This is the floor of a 300 kg lifting AGV: the upright ribs stand on it, and it carries a 12 kg battery and the electronics. Measured from the vehicle's centre, with the front at −x, casters at x ±424, y ±240 sweep a radius of 68 mm, and the body's inner faces lie at y ±328. Two drive units must drop out below. Each has a motor and reducer neck 60 mm wide at x = 0, from y 50 to 222, and a rocker with wheel that fills y 215 outward from x −90 to the rear. Long ribs stand at y ±145 out to x ±496, and cross ribs at x ±346. A floor camera looks down at the centre through at least 36 × 56 mm. The equipment plan places 32 M4 screws, and two M10 screw tips reach 3 mm into the floor at x −407.5 ± 30, y −118. Dry indoor use; 200 a year.

One flat sheet can carry every rib, so I cut it by laser from 4 mm S355, tap it in a jig and weld the ribs on. Four millimetres gives the M4 screws one diameter of thread, so equipment needs no nuts below.

The moving parts draw the outline. From x −352 to −95 the plate is 654 mm wide. Behind that it narrows to 422, which leaves the rockers open from below. Tongues 304 mm wide run out to x ±498 between the casters; the closest caster passes the plate's edge by 4 mm.

A slot 84 mm wide, from y 44 outward, lets each motor drop with 12 mm free at either side and 6 at its end. The camera gets a 40 × 60 window, and the M10 tips get 11 mm holes. The outline's corners are rounded to 4 mm. The window's have 6 mm, which clears the corners of the camera's 36 × 56 mm view by 0.3 mm; a radius of 8 mm would cut 0.5 mm off each.

The model, in build123d:

```python
"""Base plate."""

from build123d import *

CLEAR = {3: 3.4, 4: 4.5, 5: 5.5, 6: 6.6, 8: 9, 10: 11}  # clearance holes, ISO 273 medium
CROSS_TUBE_PITCH = 260
PLATE_T = 4
BASE_X, BASE_Y, TONGUE_X, TONGUE_Y = 352, 327, 498, 152
WELL_X = 95
WELL_Y = 211
MOTOR_GAP_X = 42
MOTOR_GAP_Y = 44
CAMERA_WINDOW = (40, 60)
PAD_BOLTS = 60
PAD_SCREW = 10
CHAIN_PITCH = 12.7
TIE_RUN = 38
CAM_X = TIE_RUN * CHAIN_PITCH / 2
CHAIN_CENTRES = 166.2
MOUNT_BOLT_Y = 118
BATTERY_AT = (CROSS_TUBE_PITCH / 2, -7)
STRAP_POSTS = 182
E_PLATE_X = -116
E_PLATE_SCREWS = (128, 124)
RELAY = (164, 72, 42)
RELAY_AT = (-303, 14)
CHOPPER, CHOPPER_AT = (56, 40, 50), (-463, 94)
FUSE, FUSE_AT, CHARGE_FUSE_AT, MINUS_BAR_AT = (70, 30, 44), (280, 50), (324, 50), (324, -56)
CONTACTOR_D = 42
CONTACTOR_ATS = ((283, -52), (424, -30))
LOGIC_FUSE, LOGIC_FUSE_AT = (44, 34, 30), (370, -24)
COMPUTER, COMPUTER_AT = (104, 76, 32), (392, 76)
CONVERTER, CONVERTER_AT = (56, 46, 30), (376, -100)
DIODE, DIODE_AT = (50, 44, 44), (427, -102)
FOOT = 12
CAMERA = (50, 50, 45)
CAMERA_SCREWS = 30
CAMERA_FOOT = 22
SPEAKER_X = -494
SPEAKER_SCREWS = 32
SPEAKER_FOOT = 44


def grid(dx, dy, at=(0, 0)):
    """The four corners of a rectangle."""
    return [(at[0] + i * dx / 2, at[1] + j * dy / 2) for i in (-1, 1) for j in (-1, 1)]


def pair(pitch, y=0):
    return [(-pitch / 2, y), (pitch / 2, y)]


def lugs(size, at, across=False):
    """Where the two screws of a module go."""
    return [(at[0] + (0 if across else d), at[1] + (d if across else 0)) for d, _ in pair(size[0] + FOOT)]


CAMERA_FOOT_SCREWS = [(-CAMERA[0] / 2 - CAMERA_FOOT + 8, y) for y in (-CAMERA_SCREWS / 2, CAMERA_SCREWS / 2)]
SPEAKER_FOOT_SCREWS = [(SPEAKER_X + SPEAKER_FOOT - 8, y) for y in (-SPEAKER_SCREWS / 2, SPEAKER_SCREWS / 2)]
FLOOR_MODULES = [(RELAY, RELAY_AT), (CHOPPER, CHOPPER_AT), (FUSE, FUSE_AT), (FUSE, CHARGE_FUSE_AT), (FUSE, MINUS_BAR_AT), (LOGIC_FUSE, LOGIC_FUSE_AT), (COMPUTER, COMPUTER_AT), (CONVERTER, CONVERTER_AT), (DIODE, DIODE_AT)]
FLOOR_SCREWS = [*(p for size, at in FLOOR_MODULES for p in lugs(size, at, True)), *lugs([CONTACTOR_D], CONTACTOR_ATS[0], True), *lugs([CONTACTOR_D], CONTACTOR_ATS[1])]
STRAP_FEET = [(BATTERY_AT[0] + x, y) for x, y in pair(STRAP_POSTS, BATTERY_AT[1])]
E_PLATE_FEET = grid(*E_PLATE_SCREWS, (E_PLATE_X, 0))
BASE_THREADS = CAMERA_FOOT_SCREWS + SPEAKER_FOOT_SCREWS + FLOOR_SCREWS + STRAP_FEET + E_PLATE_FEET  # M4
MOUNT_PAD = Vector(-CAM_X - CHAIN_CENTRES, -MOUNT_BOLT_Y)

with BuildPart() as plate:
    with BuildSketch() as shape:
        Rectangle(2 * BASE_X, 2 * WELL_Y)
        Rectangle(2 * TONGUE_X, 2 * TONGUE_Y)
        with Locations((-BASE_X, 0)):
            Rectangle(BASE_X - WELL_X, 2 * BASE_Y, align=(Align.MIN, Align.CENTER))
        with Locations(*[(0, side * WELL_Y) for side in (-1, 1)]):
            Rectangle(2 * MOTOR_GAP_X, 2 * (WELL_Y - MOTOR_GAP_Y), mode=Mode.SUBTRACT)
        fillet(shape.vertices(), 4)
        RectangleRounded(*CAMERA_WINDOW, 6, mode=Mode.SUBTRACT)  # clears the corners of a view of 36 x 56
        with Locations(*BASE_THREADS):
            Circle(2, mode=Mode.SUBTRACT)
        with Locations(MOUNT_PAD):
            with Locations(*pair(PAD_BOLTS)):
                Circle(CLEAR[PAD_SCREW] / 2, mode=Mode.SUBTRACT)  # room for the screws' tips under the pad
    extrude(amount=PLATE_T)

result = plate.part
```
